- Job: closes the inner end of a drone's removable right wing panel and locks the panel to the centre wing.
- Datum: main spar axis in the joint face; distances aft, heights up.
- Section: from 58 ahead to 119.5 aft, 21.3 thick. The panel is glued to the outer face, located by 1.75 mm pins at (-26, -1.6) and (84, -3.8).
- Passing through: 10 mm spar at (0, 0); 6 mm tube at (52, -1.7). Both bear in the wings on either side. A 7.8 × 2.6 servo plug passes at (36, -1.1).
- A 1 mm hinge wire ends here at (66, -2.6), with a 10 mm leg bent aft that must lie inside the joint.
- Centre wing: a pocket 16.2 deep, 10.4 wide and 7.3 high, centred at (17, -1). An M3 screw enters from below, 10 inboard of the joint.
- Load: 30 N outward.
- 100 a year.

Lift and twist go through the tubes, so this rib only stops the panel sliding off. A 2 mm ASA plate with one tongue does it.

The tongue is 16 × 10 × 7 mm, a loose fit in its pocket, with its tip chamfered to find the way in. A brass M3 insert sits across it. Beside that 4 mm hole, 6 × 7 = 42 mm² remain, so 30 N makes 0.7 MPa. That is low enough to print the rib flat with the tongue standing up, though the pull then acts across the layers.

The tube holes are 0.9 mm oversize: the tubes are guided in the wings, and a third tight bore would only fight them. A 14 × 7 slot passes the servo plug. The hinge wire's leg lies in a narrow slot through the plate, so the closed joint keeps the wire in. Four round holes vent the panel.

The model, in FreeCAD:

```python
"""Right root rib.

x runs outboard from the drone's centreline, and z up from the aileron's hinge line; a station is the distance aft of the nose tip (y = -station).
The brief's datum, the spar's axis in the joint face, is at x = 95, station 288, z = 2.6.
"""

import math
import FreeCAD as App
import Part
from FreeCAD import Vector

SLIP = 0.3  # on a diameter that slides
PIN_HOLE = 2
INSERT_D = 4
CAMBER, INCIDENCE = 0.025, 1.5  # section and setting
EDGE = 0.9  # thickness of trailing edges
ROOT_X, PANEL_X = 95, 97
ROWS = [(ROOT_X, 230, 407.5, 21.3), (PANEL_X, 230, 407.5, 21.3)]  # x, leading edge, trailing edge, thickness
SPAR = (288, 2.6, 10)  # station, height, diameter
REAR_TUBE = (340, 0.9, 6)
FRONT_WEB = 262
ROOT_PINS = [(FRONT_WEB, 1), (372, -1.2)]  # locate the root rib
ROOT_VENTS = [(250, 1, 10), (273, 2, 12), (348, 0.5, 4), (381, -2.1, 3)]  # station, height, diameter
SLOT_STATION, SLOT_Z, SLOT_LENGTH, SLOT_HEIGHT = 324, 1.5, 14, 7  # passes a servo plug
TONGUE_STATION, TONGUE_WIDTH, TONGUE_LENGTH = 305, 10, 16
TONGUE_LOW, TONGUE_HIGH = -2, 5
SCREW_X = 85
HINGE = 354
WIRE_D = 1
WIRE_LEG = 10
GUIDE_D = 2.2


def at(x, station, z):
    return Vector(x, -station, z)


def block(x0, x1, s0, s1, z0, z1):
    """A box between two x, two stations and two heights."""
    return Part.makeBox(x1 - x0, s1 - s0, z1 - z0, at(x0, s1, z0))


def skin_point(row, t):
    """On a NACA four-digit section with a blunt trailing edge; t is the root of the share of the chord, negative on the lower skin."""
    x, leading, trailing, thick = row
    chord, u = trailing - leading, t * t
    half = 5 * thick * (0.2969 * abs(t) - 0.126 * u - 0.3516 * u**2 + 0.2843 * u**3 - 0.1036 * u**4) + EDGE / 2 * u
    mean = 4 * CAMBER * chord * (u * (1 - u) - 0.2) + (HINGE - leading - u * chord) * math.tan(math.radians(INCIDENCE))
    return at(x, leading + u * chord, mean + math.copysign(half, t))


def spline(points, start, end):
    """A cubic spline through points at parameters 0, 1, 2..., with the full derivatives start and end at its ends."""
    last = len(points) - 1
    slopes, factors = [start], [0]
    for k in range(1, last):
        factor = 1 / (4 - factors[-1])
        slopes.append(((points[k + 1] - points[k - 1]) * 3 - slopes[-1]) * factor)
        factors.append(factor)
    slopes.append(end)
    for k in range(last - 1, 0, -1):
        slopes[k] = slopes[k] - slopes[k + 1] * factors[k]
    inner = [points[k] * 2 - points[k + 1] + (slopes[k] * 2 + slopes[k + 1]) * (1 / 3) for k in range(1, last)]
    poles = [points[0], points[0] + start * (1 / 3), *inner, points[-1] - end * (1 / 3), points[-1]]
    curve = Part.BSplineCurve()
    curve.buildFromPolesMultsKnots(poles, [4] + [1] * (last - 1) + [4], [float(k) for k in range(last + 1)], False, 3)
    return curve.toShape()


def aerofoil(row):
    """A section."""
    sides = []
    for side in (1, -1):
        points = [skin_point(row, side * k / 10) for k in range(11)]
        start, end = [(skin_point(row, t + 1e-3) - skin_point(row, t - 1e-3)) * (side * 50) for t in (0, side)]
        sides.append(spline(points, start, end))
    upper, lower = sides
    trailing_edge = Part.makeLine(skin_point(row, 1), skin_point(row, -1))
    return Part.Wire([upper, trailing_edge, lower])


def rib_hole(station, z, d):
    return Part.makeCylinder(d / 2, PANEL_X - ROOT_X + 2, at(ROOT_X - 1, station, z), Vector(1, 0, 0))


def lead_slot(x0, x1):
    r = SLOT_HEIGHT / 2
    s0, s1 = SLOT_STATION - SLOT_LENGTH / 2 + r, SLOT_STATION + SLOT_LENGTH / 2 - r
    low, high = SLOT_Z - r, SLOT_Z + r
    wire = Part.Wire([
        Part.makeLine(at(x0, s0, low), at(x0, s1, low)),
        Part.Arc(at(x0, s1, low), at(x0, s1 + r, SLOT_Z), at(x0, s1, high)).toShape(),
        Part.makeLine(at(x0, s1, high), at(x0, s0, high)),
        Part.Arc(at(x0, s0, high), at(x0, s0 - r, SLOT_Z), at(x0, s0, low)).toShape(),
    ])
    return Part.Face(wire).extrude(Vector(x1 - x0, 0, 0))


def tongue():
    x0 = ROOT_X - TONGUE_LENGTH
    body = block(x0, ROOT_X, TONGUE_STATION - TONGUE_WIDTH / 2, TONGUE_STATION + TONGUE_WIDTH / 2, TONGUE_LOW, TONGUE_HIGH)
    body = body.makeChamfer(0.8, [e for e in body.Edges if e.BoundBox.XMax < x0 + 0.01])
    screw = Part.makeCylinder(INSERT_D / 2, TONGUE_HIGH - TONGUE_LOW + 2, at(SCREW_X, TONGUE_STATION, TONGUE_LOW - 1))
    return body.cut(screw)


def make_right_root_rib():
    rib = Part.makeLoft([aerofoil(row) for row in ROWS], True, True)
    holes = [rib_hole(station, z, d + 3 * SLIP) for station, z, d in (SPAR, REAR_TUBE)]  # the tubes bear in the wing, not here
    holes.append(lead_slot(ROOT_X - 1, PANEL_X + 1))
    holes += [rib_hole(*vent) for vent in ROOT_VENTS]
    holes += [rib_hole(station, z, PIN_HOLE) for station, z in ROOT_PINS]
    holes.append(rib_hole(HINGE, 0, GUIDE_D))
    holes.append(block(ROOT_X - 1, PANEL_X + 1, HINGE, HINGE + WIRE_LEG + 1.5, -(WIRE_D + SLIP) / 2, (WIRE_D + SLIP) / 2))  # for the hinge wire's leg
    for hole in holes:
        rib = rib.cut(hole)
    return rib.fuse(tongue()).removeSplitter()


result = make_right_root_rib()
Part.show(result)
```
